Mounting face on a towed cart's front arm, to which drawbars of different lengths are bolted. Datum: the train's centre line at x 0, heights above the floor.
- Arm: 5 mm steel sheet, flat from height 206 to 290.
- A steel brace along the arm ends at x −70, heights 206 to 246, and should tie in here.
- Drawbar flange: 110 × 110 × 10 mm, centred at x 0, height 235, with M10 × 20 screws on a 76 mm square. They are put in from the front; there is no access behind.
- The longest drawbar has its eye 575 mm ahead of the arm, at height 175.
- Loads at the eye: 800 N pull, with 200 N up or down and 200 N sideways.
- Nothing may stand above height 290.
- Six carts a train, 240 pads a year.

With no access behind, the threads must be in the pad itself. The screws reach 10 mm past the flange, so I take 12 mm S235: nearly seven turns of M10, where the arm's own 5 mm would give three.

The loads are modest for that. Up-and-down bending is 200 × 0.563 + 800 × 0.06 = 161 N m and sideways 113 N m. Over the 76 mm square, with the pull added, the worst screw takes about 2 kN.

The plate is 140 × 110 mm, laser cut, with four tapped holes. Its height equals the flange's and ends level with the limit at 290. Its width brings one edge to x −70, where it meets the brace's end and is welded to it, so the pull doesn't rest on thin sheet alone. The corners are rounded to 6 mm.

CAD program (CadQuery, mm):

```python
"""Drawbar pad.

The origin is the middle of its back, which lies on the arm at x 0, height 235; y points up and z ahead.
"""

import cadquery as cq

PAD = (140, 110, 12)
PAD_BOLTS = (76, 76)

r = 6
d = 10

plate = cq.Workplane("XY").box(*PAD, centered=(True, True, False)).edges("|Z").fillet(r)
holes = cq.Workplane("XY").rarray(*PAD_BOLTS, 2, 2).circle(d / 2).extrude(PAD[2])

result = plate.cut(holes)
```
